This shaft joins a drone propeller to its motor and turns at up to 33,000 rpm, with 17 N of upward thrust and 0.2 N m. From the underside of the motor's foot as datum, it runs in two 4 x 9 x 4 mm bearings at z = 2 to 6 and 8.7 to 12.7, whose inner rings are 5.6 mm across outside and whose outer rings start at 6 mm; it carries a rotor cap with a 5 mm bore, bevelled 0.2 mm at its lower end, at z = 13.7 to 17.2, then a propeller hub 6.2 mm high, and an M5 lock nut 6.3 mm high that pulls with 3 kN. An M2.5 screw and washer below, with an O-ring of 0.8 mm cord against the lower bearing, must hold it in and take up the play, and the bearings must come off for service; 2,400 shafts a year.

The shaft needs a hard, true journal and a strong thread, so I turn it from 420 stainless steel, harden it and grind it.

The journal is 4 mm. Above it a collar 5.6 mm across and 0.3 mm high rests on the upper bearing's inner ring only. The 7.5 mm shoulder above that therefore clears the outer ring. The shoulder takes the nut's pull through the cap: 3 kN on about 21 mm², inside which the cap's bore is bevelled, is about 140 MPa. The cap's seat is 5.03 mm for a press fit in its 5 mm bore.

The lower end stops 0.62 mm below the bearing. The washer seats on it and squeezes the 0.8 mm O-ring by 22 per cent, which takes up the play. Taking out that one screw frees the shaft.

The top is at z = 30.5, 0.8 mm past the lock nut, so the nut's locking insert is fully engaged. A 2.5 mm hole runs 7 mm down from the top. The thread's core round it still has about 7.8 mm², or some 385 MPa at 3 kN, under half of what hardened 420 yields at.

CAD program (build123d, mm):

```python
"""Motor shaft."""

from build123d import *

TUBE_TOP = 12.7
LEAD_IN = 0.2
BEARING_BORE = 4
BEARING_W = 4
Z_BEARINGS = (2, TUBE_TOP - BEARING_W)
CAP_UNDER = 13.7
Z_SEAT = 17.2
SHAFT_D = 5
SHAFT_TOP = 30.5
SHAFT_PRESS = 0.03
COLLAR_D, COLLAR_H, SHOULDER_D = 5.6, 0.3, 7.5  # the collar rests on the inner ring; the shoulder takes the nut's pull, 140 MPa at 3 kN
SHAFT_HOLLOW, KEEPER, KEEPER_PITCH, KEEPER_TAP = (2.5, 7), 2.5, 0.45, 5.5
ORING_GAP = 0.62
Z_SHAFT = Z_BEARINGS[0] - ORING_GAP
UP = (Align.CENTER, Align.CENTER, Align.MIN)


def rounded(corners):
    """A polygon with its own radius at each corner."""
    with BuildSketch(mode=Mode.PRIVATE) as shape:
        with BuildLine():
            Polyline([c[:2] for c in corners], close=True)
        make_face()
        for x, y, r in corners:
            if r:
                fillet(shape.vertices().sort_by_distance((x, y, 0))[0], r)
    return shape.sketch


def turned(points):
    """The half section (r, z) of a round piece."""
    with BuildSketch(Plane.XZ, mode=Mode.PRIVATE) as section:
        add(rounded([(*p, 0)[:3] for p in points]))
    return section.sketch


journal, step, seat, r, c = BEARING_BORE / 2, COLLAR_D / 2, (SHAFT_D + SHAFT_PRESS) / 2, SHAFT_D / 2, LEAD_IN
with BuildPart() as shaft:
    revolve(turned([(0, Z_SHAFT), (journal - c, Z_SHAFT), (journal, Z_SHAFT + c), (journal, TUBE_TOP), (step, TUBE_TOP), (step, TUBE_TOP + COLLAR_H), (SHOULDER_D / 2, TUBE_TOP + COLLAR_H),
                    (SHOULDER_D / 2, CAP_UNDER), (seat, CAP_UNDER), (seat, Z_SEAT - 0.5), (r, Z_SEAT), (r, SHAFT_TOP - 0.5), (r - 0.5, SHAFT_TOP), (0, SHAFT_TOP)]), Axis.Z)
    with Locations((0, 0, Z_SHAFT)):
        Cylinder(KEEPER / 2, KEEPER_TAP, align=UP, mode=Mode.SUBTRACT)
        Cylinder((KEEPER - KEEPER_PITCH) / 2, KEEPER_TAP + 1.5, align=UP, mode=Mode.SUBTRACT)
    with Locations((0, 0, SHAFT_TOP)):
        Hole(SHAFT_HOLLOW[0] / 2, SHAFT_HOLLOW[1])

result = shaft.part
```
